An underwater camera lamp stands on the lid of a watertight valve box. The lid is 8 mm stainless plate, under 0.2 MPa of outside pressure, and must not be pierced. Design the seat between lid and lamp.

From the lamp's centre, x forward and y to the left:

- The lamp stands on two bent legs with feet 4 thick. Each foot is 36 wide in x and reaches from 5 to 36 in y, one to each side.
- Each foot has two 6.6 holes, at x = ±9, y = 15 from the centre.
- The lamp's pivot is 70 above the seat, and its housing, 116 across, reaches 58 higher when it looks forward. Hoses dragged over it may pull with 200 N in any direction.
- The lamp must come off with a hand tool, again and again, under water-stained conditions.

Sixty are needed each year.

The lid can't have through holes, so the threads need metal of their own on top of it. I weld on a pad of 304, the lid's own material, so the weld is simple and the two don't form a galvanic pair.

It is 44 × 78 × 8, cut on the laser with R6 corners. That supports both feet fully and leaves 4 mm beside them and 3 mm beyond them.

Four M6 threads sit at ±9, ±15. An M6 × 10 screw through a 4 mm foot enters the pad by 6 and stops 2 short of the lid. A pull of 200 N at the lamp's top, 128 mm up, makes 25.6 Nm. Over the short 18 mm spacing that is 710 N a screw, which M6 carries easily.

The threads run right through the pad, so they are cut before it is welded on, and the lid stays whole.

The screws are stainless too, and such threads can gall and seize if they go in dry. They get medium thread locker, fresh each time on cleaned threads: it wets them as they go in, keeps the water out and still lets go to a hand key.

CAD program (CadQuery, mm):

```python
"""Lamp pad."""

import cadquery as cq

SIDES = (-1, 1)  # right, left

LAMP_PAD = (44, 78, 8)
LAMP_BOLTS = [(-9, 15), (9, 15)]
LAMP_PAD_HOLES = [(x, s * y) for s in SIDES for x, y in LAMP_BOLTS]
LAMP_THREAD = 6  # tapped through, cut at the major diameter

result = (
    cq.Workplane("XY")
    .box(*LAMP_PAD, centered=(True, True, False))
    .edges("|Z")
    .fillet(6)
    .faces(">Z")
    .workplane(origin=(0, 0, LAMP_PAD[2]))
    .pushPoints(LAMP_PAD_HOLES)
    .hole(LAMP_THREAD)
)
```
